Closes one side of a robot's gripper and bears half the load of its linkage.

- Datum: axis of the mounting stem, x across, y from the gripper body's back end toward the fingertips, z outward from the middle plane.
- Gripper body: 36 mm wide, 38 long; its joint face is z = 3.8 from y = 6.4 to 22; below y = 6.4 it rises to z = 6.5; M3 threads at (±14.4, 16.4).
- Servo: square-cornered, x ±11, y 6.9 to 23.9, up to z = 5, with 0.2 mm of float along y.
- Links swing up to z = 5.1, from y = 22 to the open end.
- Pivot pins, 2.5 mm, at (±10.5, 33) and (±15.5, 26), ending at z = 8; up to 210 N each in the cover.
- A thrust piece, x ±1.5, y 29 to 33, reaches z = 7.8 and pushes with 350 N toward +y.
- A plug, flush with the joint face at x 11 to 16, y 6.4 to 13.6, must be kept in.
- Opened to change the gripper's lead. 200 a year.

Pockets at several depths and four accurate pin holes call for milling, here from 6061-T6 flat bar, painted black.

The thickness follows what lies beneath. Over the servo the outside is at z = 6.5, which leaves 1.45 mm above its nest. Toward the fingers it slopes up to 9.5, because the pins need depth there. Their holes are 2.53 mm and 2.8 mm deep. The pins reach 2.7 mm in, of which 0.25 is chamfer, so 210 N presses with 210 / (2.5 x 2.45) = 34 MPa.

The thrust piece's foot bears on the end of a pocket 6.4 mm wide. Its corners have the cutter's 1.6 mm radius, so 3.2 mm of the end is straight, enough for the 3 mm foot. The contact is about 7.5 mm², or 47 MPa. The servo's nest is open at both ends here, so the square case meets no rounded corners. The round reliefs in its side walls only repeat those of the gripper body's nest, and the cover could do without them.

Two M3 screws hold the cover. Beside the nest it is solid and keeps the plug in.

CAD program (CadQuery, mm):

```python
"""Gripper cover."""

import cadquery as cq

CLEARANCE = {2: 2.4, 2.5: 2.9, 3: 3.4, 4: 4.5, 5: 5.5, 6: 6.6, 8: 9}  # ISO 273, medium

HAND_W, HAND_L, HAND_STEP, HAND_THIN, HAND_THICK, HAND_EDGE = 36, 38, 19.5, 6.5, 9.5, 1
HAND_SPLIT, HAND_ROOM = 3.8, 5.3  # where the cover lies on, and half the links' room
HAND_SCREWS, HAND_BACK, HAND_ROOM_Y = [(-14.4, 16.4), (14.4, 16.4)], 6.4, 22  # cover screws, where the cover and the links' room begin
GRIP_MOTOR, GRIP_MOTOR_Y, MOTOR_FLOAT = (22, 17, 10), 23.9, 0.2
INNER_PIVOT, OUTER_PIVOT = (10.5, 33), (15.5, 26)
PIN_D = 2.5
STIRRUP_T = 3
STIRRUP_FOOT = (29, 33, 7.8)


def mirrored(points):
    return [(s * x, y) for x, y in points for s in (1, -1)]


PIVOTS = mirrored([INNER_PIVOT, OUTER_PIVOT])
PIVOT_DEPTH = 2.8


def level(z):
    return cq.Workplane("XY", origin=(0, 0, z))


def strip(start, end, z0, z1):
    """A block across the hand between two places along the tool."""
    return level(z0).center(0, (start + end) / 2).rect(2 * HAND_W, end - start).extrude(z1 - z0)


def hand_plate(top):
    """The hand's plan up to z = top, with its outer edge chamfered."""
    return (
        level(HAND_SPLIT)
        .center(0, HAND_L / 2)
        .rect(HAND_W, HAND_L)
        .extrude(top - HAND_SPLIT)
        .edges("|Z")
        .fillet(2.5)
        .faces(">Z")
        .edges()
        .chamfer(HAND_EDGE)
    )


def motor_nest():
    """The servo's outline, with a relief in the side wall at each corner."""
    x, front = GRIP_MOTOR[0] / 2 + 0.05, GRIP_MOTOR_Y + MOTOR_FLOAT
    height = GRIP_MOTOR[2] / 2 + 0.05 - HAND_SPLIT
    nest = level(HAND_SPLIT).center(0, (HAND_BACK + front) / 2).rect(2 * x, front - HAND_BACK).extrude(height)
    reliefs = (
        level(HAND_SPLIT)
        .pushPoints(mirrored([(x, HAND_BACK + 1.6), (x, front - 1.6)]))
        .circle(1.6)
        .extrude(height)
    )
    return nest.union(reliefs)


def foot_pocket():
    start, end, top = STIRRUP_FOOT
    return (
        level(HAND_ROOM)
        .center(0, (start + end) / 2 - 0.1)
        .rect(STIRRUP_T + 3.4, end - start + 0.2)
        .extrude(top + 0.2 - HAND_ROOM)
        .edges("|Z")
        .fillet(1.6)
    )


# The thick end rises from the thin one at 45 degrees
thick_side = (
    cq.Workplane("YZ")
    .polyline([
        (HAND_STEP - HAND_EDGE, HAND_SPLIT),
        (HAND_L, HAND_SPLIT),
        (HAND_L, HAND_THICK),
        (HAND_STEP + HAND_THICK - HAND_THIN, HAND_THICK),
        (HAND_STEP - HAND_EDGE, HAND_THIN - HAND_EDGE),
    ])
    .close()
    .extrude(HAND_W, both=True)
)

cover = (
    hand_plate(HAND_THIN)
    .union(hand_plate(HAND_THICK).intersect(thick_side))
    .cut(strip(-1, HAND_BACK + 0.1, HAND_SPLIT - 1, HAND_THICK + 1))
    .cut(motor_nest())
    .cut(strip(HAND_ROOM_Y, HAND_L + 1, HAND_SPLIT - 1, HAND_ROOM))
    .cut(foot_pocket())
)

# Cover screws
cover = cover.cut(
    level(HAND_SPLIT - 1).pushPoints(HAND_SCREWS).circle(CLEARANCE[3] / 2).extrude(HAND_THIN - HAND_SPLIT + 2)
)

# Under a blind reamed hole the drill has gone deeper
pivot_d = PIN_D + 0.03
cover = cover.cut(
    level(HAND_ROOM).pushPoints(PIVOTS).circle(pivot_d / 2).extrude(PIVOT_DEPTH)
).cut(
    level(HAND_ROOM).pushPoints(PIVOTS).circle(pivot_d / 2 - 0.1).extrude(PIVOT_DEPTH + 0.55)
)

result = cover
```
